The magnetic ring of a 300/5 A measuring transformer links one bar through its centre with a 60-turn secondary, and must induce 0.85 V at 50 Hz with little magnetising current, yet saturate below five times rated current. Coating, wire and tape add 1.8 mm on every surface; the finished ring has to clear a tube whose corners reach 22.5 mm from the axis, and fit a chamber 59.1 mm across and 37 mm long with a soft pad at each end. The bare ring may weigh 150 g, it is slipped over a free bar end, and 50,000 are needed a year.

Since the bar end is free, the ring needs no cut, and without a gap the magnetising current stays low. I wind it from grain-oriented strip, 0.23 mm thick, so the flux follows the rolling direction all the way round. The strip's end is spot-welded.

The bore is 49 mm: less 1.8 mm a side it leaves a radius of 22.7 over the tube's 22.5. The outside is 55 mm, which grows to 58.6 in the 59.1 mm chamber. With 32 mm of length the iron is about 3 x 32 x 0.95 = 91 mm², and 0.85 V over 60 turns gives 0.7 T. Saturation near 1.9 T then comes at about 2.7 times rated current. The ring weighs some 115 g.

It is annealed to undo the strain of winding. Then its edges are smoothed and it gets an epoxy coat, so that they do not cut the wire's enamel.

The part in build123d (millimetres):

```python
"""Core. An uncut ring of wound strip."""

from build123d import *

CORE_ID = 49
CORE_OD = 55
CORE_W = 32

with BuildPart() as core:
    with BuildSketch():
        Circle(CORE_OD / 2)
        Circle(CORE_ID / 2, mode=Mode.SUBTRACT)
    extrude(amount=CORE_W / 2, both=True)

result = core.part
```
